The battery of a robotic lawn mower lies in a bay that is closed from below by a screwed hatch, and this part keeps the pack from rattling. The pack weighs 0.45 kg and its underside measures 152 × 78 mm. Its top rests on the bay's roof and ribs hold its sides, so only downward movement is left to stop. With the hatch shut, 4.3 mm remain between its flat inner face and the pack. A raised rim on the hatch leaves 175 × 76 mm free inside, with the pack's middle 11 mm to one side. The bay is dry but sees frost and summer heat, and the mower jolts over roots at up to 5 g. One goes into each of 30,000 mowers a year.

A soft pad that is thicker than its gap does the job and takes up the tolerances of pack and hatch as well. At 6 mm in a 4.3 mm gap, the foam is squeezed by 28 % and presses the pack against the roof.

It measures 130 × 56 mm, which leaves 11 mm to the pack's edge all round. It stays clear of the hatch's rim even though the pack sits off centre. On that area a 5 g jolt of the 0.45 kg pack asks for only 22 N / 7280 mm² = 3 kPa, so a soft foam is enough, and closing the hatch takes little force.

A flat pad with rounded corners is cut from sheet with a simple steel-rule die; a moulded spring or clip would need a costly tool for the same result.

The model, in build123d:

```python
"""Battery pad."""

import math
from build123d import *

PAD_SIZE, PAD_T = (130, 56), 6


def mirrored(half):
    """A closed run of rows from its half on +x."""
    return [*half, *((-row[0], *row[1:]) for row in half[::-1] if row[0])]


def box_plan(size, radius, y=0):
    return [(size[0] / 2, y - size[1] / 2, radius), (size[0] / 2, y + size[1] / 2, radius)]


def outline(plan, z=0, grow=0):
    """The face inside a symmetric plan of rounded corners, grown all round."""
    corners, arcs = mirrored(plan), []
    for before, (x, y, r), after in zip(corners[-1:] + corners, corners, corners[1:] + corners[:1]):
        a, b = (Vector(p[0] - x, p[1] - y).normalized() for p in (before, after))
        half, inward, convex = math.radians(a.get_angle(b)) / 2, (a + b).normalized(), math.copysign(1, b.cross(a).Z)
        centre = Vector(x, y, z) + inward * (r / math.sin(half))
        ends = [(Vector(x, y, z) + way * (r / math.tan(half)) - centre).normalized() for way in (a, b)]
        arcs.append([centre + way * (r + convex * grow) for way in (ends[0], -inward, ends[1])])
    edges = [e for arc, after in zip(arcs, arcs[1:] + arcs[:1]) for e in (Edge.make_three_point_arc(*arc), Edge.make_line(arc[2], after[0]))]
    return Face(Wire(edges))


with BuildPart() as foam:
    extrude(outline(box_plan(PAD_SIZE, 6)), PAD_T)

result = foam.part
```
